- Lifts one corner of a 34.9 g indoor quadcopter, turning anticlockwise seen from above.
- Datum: hub underside on the axis, z up. It seats on the motor's bell.
- The motor shaft is plain, 1.0 mm, and reaches z 4.4. The propeller goes on and off by hand and must not slip at 2.3 mN m.
- A guard ring surrounds it from z 0.6 to 5.1, 42 mm inside at its narrowest. Tips must stay within that height.
- Frame arms pass beneath: keep every blade above z -0.5.
- About 0.36 N at 37,000 rpm.
- It strikes walls and furniture, in dry or damp halls.
- 60,000 a year.

Thin blades that survive knocks point to injection moulded PA6: the melt runs easily, and the blade bends before it breaks.

Three blades reach 40 mm across, leaving 1 mm to the ring. Pitch is 36 mm. Inside 9 mm radius the angle is held at 32 degrees, because full pitch near the hub would lift the leading edge above the ring. Thickness falls from 0.8 mm at the root to 0.6, with rounded 0.5 mm edges. At 37,000 rpm an even blade would pull 3.3 MPa at its root; this narrower root sees about 4. Thrust, 0.12 N a blade some 12 mm out, adds about 4 MPa in bending. Damp PA6 yields near 40, so the root holds.

The grip is the delicate part. A 1.02 mm bore guides the shaft. Three ribs at 0.92 mm, held to ±0.03, crush against it within the hub's top 1.6 mm. A first step at 0.97 mm centres the shaft before they bite. Grip in damp nylon still has to be tested.

Three pockets 1 mm deep thin the top of the 5 mm hub.

The part in CadQuery (millimetres):

```python
"""Propeller CCW."""

import math
import cadquery as cq

LEAD_IN = 0.1                   # half the chamfer at the bore's lower mouth
PROP_PITCH, BLADES, HUB_D, HUB_H, HUB_FOOT = 36, 3, 5.0, 4.5, (3.6, 0.6)
BLADE_ROWS = (  # radius, leading edge, trailing edge, height of the trailing edge, thickness
    (1.0, 1.7, -0.6, 1.5, 0.8), (3.7, 3.9, -0.9, 0.7, 0.75), (6.4, 5.0, -1.0, 0.2, 0.7), (9.1, 5.2, -1.1, 0.2, 0.65),
    (11.8, 4.9, -1.3, 0.4, 0.62), (14.5, 4.2, -1.6, 0.7, 0.6), (17.2, 3.3, -1.9, 0.9, 0.6), (19.85, 2.0, -2.1, 1.0, 0.6))
BLADE_ANGLE_MAX, CAMBER = 32, 0.05
BLADE_EDGE = 0.5  # the blades' edges and tips are as thin as the mould fills
AEROFOIL = {0: 0, 0.25: 0.5, 0.5: 0.87, 0.75: 1, 0.9: 0.78, 1: 0.3}  # from the trailing edge forward: share of the thickness beyond the edge's
PROP_BORE, CRUSH_D, CRUSH_ARC, CRUSH_L = 1.02, 0.92, 30, 1.6  # the bore guides the 1 mm shaft, and three crush ribs grip it
CRUSH_LEAD = (0.97, 0.4)
POCKET_R, POCKET_ARC, POCKET_DEPTH = (1.2, 1.8), 80, 1.0


def sector(r0, r1, arc, depth):
    """Part of a ring, centred on +x, from the hub's top down."""
    c, s = math.cos(math.radians(arc / 2)), math.sin(math.radians(arc / 2))
    return (
        cq.Workplane("XY", origin=(0, 0, HUB_H))
        .moveTo(r0 * c, -r0 * s)
        .threePointArc((r0, 0), (r0 * c, r0 * s))
        .lineTo(r1 * c, r1 * s)
        .threePointArc((r1, 0), (r1 * c, -r1 * s))
        .close()
        .extrude(-depth)
    )


def camber_point(row, f):
    """On a blade section's middle line: f runs from 0 at the trailing edge to 1 at the leading edge."""
    r, lead, trail, height, _ = row
    slope = min(PROP_PITCH / (2 * math.pi * r), math.tan(math.radians(BLADE_ANGLE_MAX)))
    chord = lead - trail - BLADE_EDGE
    return cq.Vector(r, trail + BLADE_EDGE / 2 + chord * f, height + slope * chord * f + 4 * CAMBER * chord * f * (1 - f))


def blade_section(row):
    """Cambered aerofoil with round edges."""
    middle = [camber_point(row, f) for f in AEROFOIL]
    ahead = [(camber_point(row, f + 0.01) - camber_point(row, f - 0.01)).normalized() * ((BLADE_EDGE + share * (row[-1] - BLADE_EDGE)) / 2)
             for f, share in AEROFOIL.items()]
    upper, lower = ([p + cq.Vector(side, 0, 0).cross(a) for p, a in zip(middle, ahead)] for side in (1, -1))
    spline = lambda points: cq.Edge.makeSpline(points, parameters=list(AEROFOIL))
    nose = lambda a, b, way: cq.Edge.makeBezier([a, a + way * (4 / 3), b + way * (4 / 3), b])
    return cq.Wire.assembleEdges(
        [spline(upper), nose(upper[-1], lower[-1], ahead[-1]), spline(lower), nose(lower[0], upper[0], ahead[0] * -1)])


def make_propeller_ccw():
    blade = cq.Workplane(obj=cq.Solid.makeLoft([blade_section(row) for row in BLADE_ROWS]))
    pocket = sector(*POCKET_R, POCKET_ARC, POCKET_DEPTH)
    angles = [360 / BLADES * i for i in range(BLADES)]

    propeller = (
        cq.Workplane("XZ")
        .polyline([(0, 0), (HUB_FOOT[0] / 2, 0), (HUB_D / 2, HUB_FOOT[1]), (HUB_D / 2 - 0.04, HUB_H), (0, HUB_H)])
        .close()
        .revolve(360, (0, 0, 0), (0, 1, 0))
        .faces(">Z").edges().fillet(0.25)
    )
    for angle in angles:
        propeller = propeller.union(blade.rotate((0, 0, 0), (0, 0, 1), angle))
    for angle in angles:
        propeller = propeller.cut(pocket.rotate((0, 0, 0), (0, 0, 1), angle))

    propeller = propeller.cut(cq.Workplane("XY").circle(PROP_BORE / 2).extrude(HUB_H))
    propeller = propeller.cut(
        cq.Workplane(obj=cq.Solid.makeCone(PROP_BORE / 2 + 2 * LEAD_IN, PROP_BORE / 2 - LEAD_IN, 3 * LEAD_IN)))

    for across, length in ((CRUSH_LEAD[0], CRUSH_L + CRUSH_LEAD[1]), (CRUSH_D, CRUSH_L)):
        rib = sector(across / 2, PROP_BORE, CRUSH_ARC, length)
        for angle in angles:
            propeller = propeller.union(rib.rotate((0, 0, 0), (0, 0, 1), angle))
    return propeller


result = make_propeller_ccw()
```
